A worm reducer in the middle of a machine turns two pinions, one near each side wall, that lift a beam. Design the shaft for one side; both sides use the same part.

Distances are from the reducer's middle. Its hollow shaft is ⌀14 with a 5 mm keyway, 63 long in all, and the two shafts meet inside it. The key is 5 × 5 × 25. The pinion has a ⌀10 bore, starts at 550.4 and is 28 long, with a ⌀3 cross pin 4.5 from its start. Its hub runs in a bearing block, which also locates it endways. A cover stands at 578.5.

Torque is 0.75 N·m in use and 6 N·m if one side jams. Both pinions must stand alike, or the beam tilts. It is dry. Yearly: 200.

Stiffness and matching angles matter more than strength here. I take bright C45 bar of 14 mm, which fits the reducer without turning over its length. At 6 N·m it twists by 6,000 × 520 / (80,000 × 3,771) = 0.010 rad, or 0.1 mm at a pitch radius of 10 mm.

The shaft is 577.4 mm long and starts 0.5 mm from the middle, so the two halves leave 1 mm between them. Its outer end stays 0.6 mm short of the cover.

Only that end is turned down, to 9.98 mm over 27.5 mm. The shoulder sets the pinion's place. At the pin hole the shear stress is 6,000 / 146 = 41 MPa at worst.

The keyway is 3 mm deep and lies wholly inside the reducer. Keyway and pin hole are cut in one set-up and in one plane, so that every shaft carries its pinion at the same angle.

The part in build123d (millimetres):

```python
"""Half shaft. z = 0 is its inner end, 0.5 from the reducer's middle. It is keyed in the hollow shaft there, with a seat for the pinion at the far end."""

from build123d import *

CHASSIS_T = 1.5
OPENING_W = 1125
WALL_X = OPENING_W / 2  # the side walls' inner faces
POST_X = WALL_X + CHASSIS_T  # the side walls' outer faces
HOLLOW_D = 14
KEY_W, KEY_L, KEY_DEPTH, KEY_AT = 5, 25, 3, 16  # DIN 6885 A
JOURNAL_D = 10
JOURNAL_L = 27.5
JOURNAL_PLAY = 0.02
CROSS_EDGE = 0.5
RACK_W = 10
WAY_T = 14.5
WAY_DEPTH = RACK_W + 0.2
RACK_X = POST_X + WAY_T - WAY_DEPTH / 2
HUB_L = 18
PINION_FACE = RACK_W
PIN_D = 3
PIN_AT = 4.5
PINION_X = RACK_X - PINION_FACE / 2 - HUB_L
HALF_FROM = 0.5  # the cross shaft is two halves, which meet in the reducer
HALF_L, HALF_PIN = PINION_X + JOURNAL_L - HALF_FROM, PINION_X + PIN_AT - HALF_FROM
Y = Vector(0, 1, 0)


def facing(point, normal, x_dir=None):
    """A place whose z points along normal."""
    return Location(Plane(origin=point, z_dir=normal, x_dir=x_dir))


def pierce(points, normal, d, depth=3):
    with Locations(*[facing(p, normal) for p in points]):
        Hole(d / 2, depth)


def turned(profile):
    """A solid of revolution about z from (r, z) points."""
    with BuildPart() as part:
        with BuildSketch(Plane.XZ):
            Polygon(*profile, align=None)
        revolve(axis=Axis.Z)
    return part.part


CROSS_END = [(JOURNAL_D - JOURNAL_PLAY - 2 * CROSS_EDGE, 0), (JOURNAL_D - JOURNAL_PLAY, CROSS_EDGE), (JOURNAL_D - JOURNAL_PLAY, JOURNAL_L),
             (HOLLOW_D - 2 * CROSS_EDGE, JOURNAL_L), (HOLLOW_D, JOURNAL_L + CROSS_EDGE)]  # diameter, and distance from the end

inner = [(HOLLOW_D / 2, CROSS_EDGE), (HOLLOW_D / 2 - CROSS_EDGE, 0), (0, 0)]
with BuildPart() as shaft:
    add(turned([(0, HALF_L), *((d / 2, HALF_L - z) for d, z in CROSS_END), *inner]))
    with BuildSketch(Plane.XZ.offset(KEY_DEPTH - HOLLOW_D / 2)), Locations((0, KEY_AT)):
        SlotOverall(KEY_L, KEY_W, rotation=90)
    extrude(amount=-KEY_DEPTH, mode=Mode.SUBTRACT)
    pierce([(0, 0, HALF_PIN)], Y, PIN_D, JOURNAL_D)

result = shaft.part
```
